The power switch of a palm-sized toy drone sits on a board inside the tail, and its lever is too short and thin for a finger. This part brings it outside. All sizes in mm, from the switch's rear face and the lever's middle at half travel.
- Lever: 2.0 wide, 1.5 high, 3.0 long. It slides 1.0 to each side.
- Tail wall: inner face 1.4 or more behind the switch, outer skin at most about 3.1.
- Window in the wall: 7.1 wide, 2.5 high, centred on the lever. The wall is split at the window's height, and its upper half goes on last.
- The board with its switch is lowered in from above. Its top lies 1.85 below the lever's middle, and its edge ends 0.05 short of the switch's rear face.
- It must not come off in a child's hand, and a fingertip must move it.
- One per craft, 200,000 a year.

A child will pull at it, so the knob is held by the wall and not by the lever. Two ears reach 5.2 mm to each side behind the wall. Even at the end of travel the ear on the far side still overlaps the window's edge by 0.65 mm. Since the wall is split, the knob goes on the lever first and is caught as the tail closes.

A fork with 0.1 mm of play each side takes the lever. It is 4.3 wide and 1.9 high, so it clears the window by 0.4 at each end of travel and 0.3 above and below. Outside is a plate of 5.2 x 4.4 x 1.8 mm with three small ribs for the fingertip.

It is one ABS moulding with a flat parting through the middle of the fork, and the gate is on an ear's end, out of sight.

CAD program (CadQuery, mm):

```python
"""Switch knob. y = 0 is the plate's inner face, 3.45 behind the switch's rear face; +y points out of the tail and z up."""

import cadquery as cq

LEVER_X = 2
KNOB_W = 5.2
KNOB_H = 4.4
KNOB_T = 1.8
FORK_W, FORK_H, FORK_LONG, KNOB_EAR_X, KNOB_EAR_T = 4.3, 1.9, 3.25, 5.2, 1.05


def block(xs, ys, zs):
    """A block between these limits."""
    return (
        cq.Workplane("XY")
        .box(xs[1] - xs[0], ys[1] - ys[0], zs[1] - zs[0], centered=False)
        .translate((xs[0], ys[0], zs[0]))
    )


back = -FORK_LONG
knob = cq.Workplane("XZ").rect(KNOB_W, KNOB_H).extrude(-KNOB_T).edges("|Y").fillet(0.4)

ribs = (  # grip ribs
    cq.Workplane("XY", origin=(0, KNOB_T, 0))
    .rarray(1.5, 1, 3, 1)
    .circle(0.25)
    .extrude((KNOB_H - 1) / 2, both=True)
)

# The fork takes the lever; its ears lie behind the tail wall and keep the knob captive
fork = block((LEVER_X / 2 + 0.1, FORK_W / 2), (back, 0), (-FORK_H / 2, FORK_H / 2))  # its fork points to -y
ear = block((LEVER_X / 2 + 0.1, KNOB_EAR_X), (back, back + KNOB_EAR_T), (-KNOB_H / 2, FORK_H / 2))
side = fork.union(ear)

result = knob.union(ribs).union(side).union(side.mirror("YZ"))
```
